Handle for a 690 V rotary switch. It hangs down at off and turns 90° each way. Distances are from the shaft's axis, heights from the dial's front.

- Shaft: 8 mm square, ending at height 26 with an M4 thread.
- Pointer: 2 mm thick at height 1, with a 14 mm ring round the shaft and an 8 mm arm pointing up. The handle traps and turns it.
- Padlock plate: 3 mm thick, upright in the middle, 7 to 77 mm below the axis, up to height 47. It pivots on a 3 mm pin, 24.3 mm below at height 22, and swings out 20°. Its shackle holes then clear height 48. A finger pushes its tab behind the grip. Its nose enters the dial 9 to 15 mm below the axis and needs side support.
- The plate's 6 mm return spring, at height 8, pushes against the handle 28.6 mm below.
- Load: 100 N sideways at 100 mm, also when locked; 8,000 operations.
- Room: 135 mm below, height 90.
- Insulates the hand; 20,000 a year.

PA6-GF30 insulates the hand and is stiff enough for the grip, and 20,000 a year pays for a mould. Walls are about 2.8 mm, cored from behind.

The shackle holes clear height 48, so the grip's front lies there. Its back is at height 26, which leaves room for the finger on the tab. The arm is about 17 mm wide at the grip and ends 114 mm below the axis, so the 100 mm point lies well within the grip.

The plate swings out through a 4.8 mm slot, which splits the arm into two side walls over some 47 mm. Each takes half the pull: 50 N x 23 mm / 29 mm³ = 40 MPa in bending. Below the slot a cross wall joins them again.

The square socket holds 23 mm of shaft. A 4 mm floor sits on the shaft's end under a sunk M4 screw, which keeps the hub 1 mm off the dial. The boss stops 2 mm short of the hub's back to trap the pointer, and a notch in the rim turns it.

Two cheeks hold the plate sideways just above its nose. The pivot hole runs across the mould's pull, so it is drilled afterwards.

The model, in FreeCAD:

```python
"""Handle, drawn hanging down at off: y points up, and z runs along the shaft's axis toward the operator. The dial's front is at z = 52."""

import math

import FreeCAD as App
import Part
from FreeCAD import Vector

DRAFT = 0.6  # on the mouldings' deep walls
SLOPE = math.tan(math.radians(DRAFT))
M4_CLEAR = 4.5
SQUARE = 8
SQUARE_R = 1
THICK = 3
SHAFT_FRONT = 78
HUB, HUB_BACK, HANDLE_FRONT, SCALLOP, ARM_BACK = 37, 53, 100, 85.5, 78
ARM_W, ARM_LENGTH, BLOCK, HANDLE_WALL = 17.8, 114.5, 31.4, 2.8
GROOVES, LOCK_SLOT, LOCK_SLOT_TOP, LOCK_SLOT_END = (-80, -91, -102), 4.8, -14, -78
LOCK_Y = -24.3
LOCK_Z = 74
LOCK_PIN = 3
CHEEK_Y = -13.3
CHEEK_T = 2.5
BOSS = 14
HANDLE_SCREW_SEAT = 82
POINTER_T = 2
POINTER_NOTCH = 8.3

X, Z = Vector(1, 0, 0), Vector(0, 0, 1)


def outline(corners, z, inset=0):
    """A convex polygon's wire at height z, moved inwards by inset; a corner (x, y, r) is rounded."""
    if sum(a[0] * b[1] - a[1] * b[0] for a, b in zip(corners, corners[1:] + corners[:1])) < 0:
        corners = corners[::-1]
    points = [Vector(c[0], c[1], z) for c in corners]
    turns = []
    for i, corner in enumerate(corners):
        before = (points[i] - points[i - 1]).normalize()
        after = (points[(i + 1) % len(points)] - points[i]).normalize()
        inward = Z.cross(before + after) * (1 / (1 + before.dot(after)))
        tip = points[i] + inward * inset
        r = corner[2] - inset if len(corner) == 3 else 0
        reach = r * math.tan(before.getAngle(after) / 2)
        middle = tip + inward * r - Vector(inward).normalize() * r
        turns.append((r, tip - before * reach, middle, tip + after * reach))
    edges = []
    for i, (r, start, middle, end) in enumerate(turns):
        if r:
            edges.append(Part.Arc(start, middle, end).toShape())
        edges.append(Part.makeLine(end, turns[(i + 1) % len(turns)][1]))
    return Part.Wire(edges)


def span(x0, x1, y0, y1, r=0):
    """The corners of a rectangle."""
    return [(x, y, r) if r else (x, y) for x, y in ((x0, y0), (x1, y0), (x1, y1), (x0, y1))]


def drafted(corners, z0, z1):
    """A convex polygon's prism from z0 to z1; it narrows by the mould's draft on the way."""
    return Part.makeLoft([outline(corners, z0), outline(corners, z1, SLOPE * abs(z1 - z0))], True, True)


def drafted_disc(radius, z0, z1):
    """A disc's prism from z0 to z1, with the same draft."""
    height = abs(z1 - z0)
    return Part.makeCone(radius, radius - SLOPE * height, height, Vector(0, 0, z0), Z if z1 > z0 else -Z)


def square_core(mouth, parting):
    """The shaft's bore in a moulding: it fits at the parting, and widens to its mouth."""
    side = SQUARE + 0.1 + 2 * SLOPE * abs(mouth - parting)
    return drafted(span(-side / 2, side / 2, -side / 2, side / 2, SQUARE_R), mouth, parting)


def lock_slot():
    return drafted(span(-LOCK_SLOT / 2, LOCK_SLOT / 2, LOCK_SLOT_END, LOCK_SLOT_TOP), HANDLE_FRONT, ARM_BACK)


def cheek():
    """The cheek on the +x side; it thickens towards the ceiling, with round corners."""
    edge, rise = THICK / 2 + 0.45, ceiling - HUB_BACK
    flare = SLOPE * rise
    front, back = Vector(edge, CHEEK_Y, HUB_BACK), Vector(edge, CHEEK_Y - CHEEK_T, HUB_BACK)
    plate = Part.Face(Part.makePolygon([
        front,
        front + Vector(0, flare, rise),
        back + Vector(0, -flare, rise),
        back,
        front,
    ])).extrude(Vector(half, 0, 0))
    nose = Part.Face(Part.makePolygon([
        front,
        front + Vector(0, 0, rise),
        front + Vector(-flare, 0, rise),
        front,
    ])).extrude(back - front)
    corners = [
        Part.makeCone(0, flare, rise, p, Z, 90).rotated(p, Z, turn)
        for p, turn in ((front, 90), (back, 180))
    ]
    return plate.multiFuse([nose] + corners).removeSplitter()


drilled = True

half, inner = ARM_W / 2, ARM_W / 2 - HANDLE_WALL
narrow, ceiling = half - SLOPE * (HANDLE_FRONT - HUB_BACK), HANDLE_FRONT - HANDLE_WALL
depth = HANDLE_FRONT - HUB_BACK

# the hub, open towards the arm
joint_y = -math.sqrt((HUB / 2) ** 2 - half ** 2)  # where the arm's sides meet the hub
spread = math.degrees(math.asin(half / (HUB / 2)))
hub = Part.makeCone(HUB / 2, HUB / 2 - SLOPE * depth, depth, Vector(0, 0, HUB_BACK), Z, 360 - 2 * spread)
hub = hub.rotated(Vector(), Z, spread - 90)

arm = drafted(span(-half, half, -ARM_LENGTH, 0, 1.5), HUB_BACK, HANDLE_FRONT)
arm = arm.cut(Part.makeBox(HUB, HUB, depth, Vector(-HUB / 2, joint_y, HUB_BACK)))

# the web between them, with a conical hollow in each inside corner up to the scallops
web = Part.Face(Part.makePolygon([
    Vector(0, 0, HUB_BACK),
    Vector(-half, joint_y, HUB_BACK),
    Vector(half, joint_y, HUB_BACK),
    Vector(0, 0, HUB_BACK),
])).extrude(Vector(0, 0, depth))
for x, turn in ((half, 90 + spread), (-half, 0)):
    joint = Vector(x, joint_y, HUB_BACK)
    hollow = Part.makeCone(0, SLOPE * (SCALLOP - HUB_BACK), SCALLOP - HUB_BACK, joint, Z, 90 - spread)
    web = web.cut(hollow.rotated(joint, Z, turn))

handle = hub.multiFuse([web, arm]).removeSplitter()

# scallops beside the arm
handle = handle.cut([
    drafted([(s * narrow, 4.8, 4), (s * 22, 16), (s * 22, -25), (s * narrow, -25)], HANDLE_FRONT, SCALLOP)
    for s in (1, -1)
]).removeSplitter()
handle = handle.makeFillet(0.8, [e for e in handle.Edges if e.BoundBox.ZMin > HANDLE_FRONT - 0.01])

# the grip stands off the panel
handle = handle.cut(drafted(span(-ARM_W, ARM_W, -ARM_LENGTH - 5, -BLOCK), HUB_BACK, ARM_BACK))

# three grooves round the grip
handle = handle.cut([
    drafted(span(s * (narrow - 0.8), s * ARM_W, y - 0.8, y + 0.8), HANDLE_FRONT, ARM_BACK)
    for y in GROOVES
    for s in (1, -1)
])
handle = handle.cut([
    Part.makeBox(ARM_W, 1.6, 0.8, Vector(-half, y - 0.8, HANDLE_FRONT - 0.8)) for y in GROOVES
])

# arrow round the screw hole
ring = Part.makeCylinder(4.6, 0.4, Vector(0, 0, HANDLE_FRONT - 0.4))
arrow = Part.Face(outline([(-2.2, 3.5), (2.2, 3.5), (0, 17, 0.1)], HANDLE_FRONT)).extrude(Vector(0, 0, -0.4))
handle = handle.cut(ring.fuse(arrow).removeSplitter())

# cored out from behind
room = drafted_disc(HUB / 2 - HANDLE_WALL, HUB_BACK, SCALLOP - HANDLE_WALL)
room = room.common(drafted(span(-HUB, HUB, CHEEK_Y, HUB), HUB_BACK, SCALLOP - HANDLE_WALL))
handle = handle.cut(room)

# two cheeks hold the padlock plate sideways, just above its nose
pocket = drafted(span(-inner, inner, HANDLE_WALL - BLOCK - 0.07, -4.5), HUB_BACK, ceiling)
right_cheek = cheek()
pocket = pocket.cut([right_cheek, right_cheek.mirror(Vector(), X)])
front_pocket = drafted(
    [(4.5, 5), (11, 10.3), (7, 13.6), (0, 15.2), (-7, 13.6), (-11, 10.3), (-4.5, 5)], HUB_BACK, ceiling
)
handle = handle.cut([pocket, front_pocket]).removeSplitter()

handle = handle.cut([
    drafted(span(0.25 - inner, inner - 0.25, end, top), ARM_BACK, ceiling)
    for top, end in ((-BLOCK - 0.3, LOCK_SLOT_END), (LOCK_SLOT_END - HANDLE_WALL, HANDLE_WALL - ARM_LENGTH))
])

# boss and ribs for the shaft
boss = drafted_disc(BOSS / 2 + SLOPE * (ceiling - HUB_BACK - POINTER_T), ceiling, HUB_BACK + POINTER_T)
handle = handle.fuse(boss).removeSplitter()
rib = (HUB - HANDLE_WALL) / 2
handle = handle.fuse(drafted(span(-rib, rib, -1.2, 1.2), SCALLOP - HANDLE_WALL, HUB_BACK + 4)).removeSplitter()
handle = handle.cut(square_core(HUB_BACK + POINTER_T, SHAFT_FRONT))
handle = handle.cut(drafted_disc(4, HANDLE_FRONT, HANDLE_SCREW_SEAT))
handle = handle.cut(Part.makeCylinder(M4_CLEAR / 2, depth, Vector(0, 0, HUB_BACK)))
handle = handle.cut(lock_slot())

# the pointer looks out of this notch
handle = handle.cut(
    Part.makeBox(POINTER_NOTCH, HUB - BOSS / 2, POINTER_T, Vector(-POINTER_NOTCH / 2, BOSS / 2, HUB_BACK))
)
if drilled:
    handle = handle.cut(Part.makeCylinder(LOCK_PIN / 2, HUB, Vector(-HUB / 2, LOCK_Y, LOCK_Z), X))

result = handle.removeSplitter()
Part.show(result)
```
